- Closes the top of a rack-mounted RF generator, so that no hand reaches the mains inside and cooling air can't escape upward.
- Datum: back face of the front panel x 0, case centre line y 0, case underside z 0.
- It lies on flanges at z 85.5. The case is 440 mm wide and ends at x 500.
- M3 nuts under the flanges: x 31, 242.5 and 372.5 at y ±213.5; x 493.5 at y 0 and ±150.
- The front panel rises to z 88.1. The next unit in the rack starts at z 88.9 and slides in over this part.
- It must need a tool to open, and conduct to the case.
- Room air up to 35 °C. 400 a year.

Only 3.4 mm lies between the flanges and the next unit, and nothing may catch on it. A flat sheet of 1.52 mm aluminium 5052-H32 puts the top at 87.0 mm and leaves 1.9 mm. Pan heads of 2.4 mm would use that up, so all nine holes are countersunk at 90° to 6.3 mm. With a 4.2 mm hole the countersink is 1.05 mm deep, which leaves a land of almost 0.5 mm under it.

The side walls already have flanges, so the cover needs no bends: it is laser cut, countersunk and passivated to conduct. It has no vents, as another unit would block them.

The sheet is 498.5 x 440 mm. It starts 0.5 mm behind the panel and stops 1 mm short of the rear wall's outer face, so it never holds the panel off. The corners have a 2 mm radius for the hands.

CAD program (OpenSCAD, mm):

```openscad
// Cover. x and y are the case's; z = 0 is the cover's underside, which lies at z 85.5 in the case.

$fn = 96;

T = 1.52;
D = 500;
W = 440;
COVER_SCREWS = [
    for (x = [31, 242.5, 372.5], s = [-1, 1]) [x, s * (W / 2 - 6.5)],
    for (y = [-150, 0, 150]) [D - 6.5, y]
];
// ISO 15065: their heads are countersunk, to clear the next unit in the rack
COVER_HOLE = 4.2;
COVER_SUNK_D = 6.3;
CORNER_R = 2;
eps = 0.01;

module rect(x0, y0, x1, y1) {
    translate([min(x0, x1), min(y0, y1)])
        square([abs(x1 - x0), abs(y1 - y0)]);
}

// 90 degree countersunk through hole, its head flush with z = T
module countersunk_hole() {
    sink = (COVER_SUNK_D - COVER_HOLE) / 2;
    translate([0, 0, -eps])
        cylinder(d = COVER_HOLE, h = T + 2 * eps);
    translate([0, 0, T - sink])
        cylinder(r1 = COVER_HOLE / 2, r2 = COVER_SUNK_D / 2 + eps, h = sink + eps);
}

module cover() {
    difference() {
        linear_extrude(T)
            offset(r = CORNER_R) offset(delta = -CORNER_R)
                rect(0.5, -W / 2, D - 1, W / 2);
        for (p = COVER_SCREWS)
            translate(p) countersunk_hole();
    }
}

cover();
```
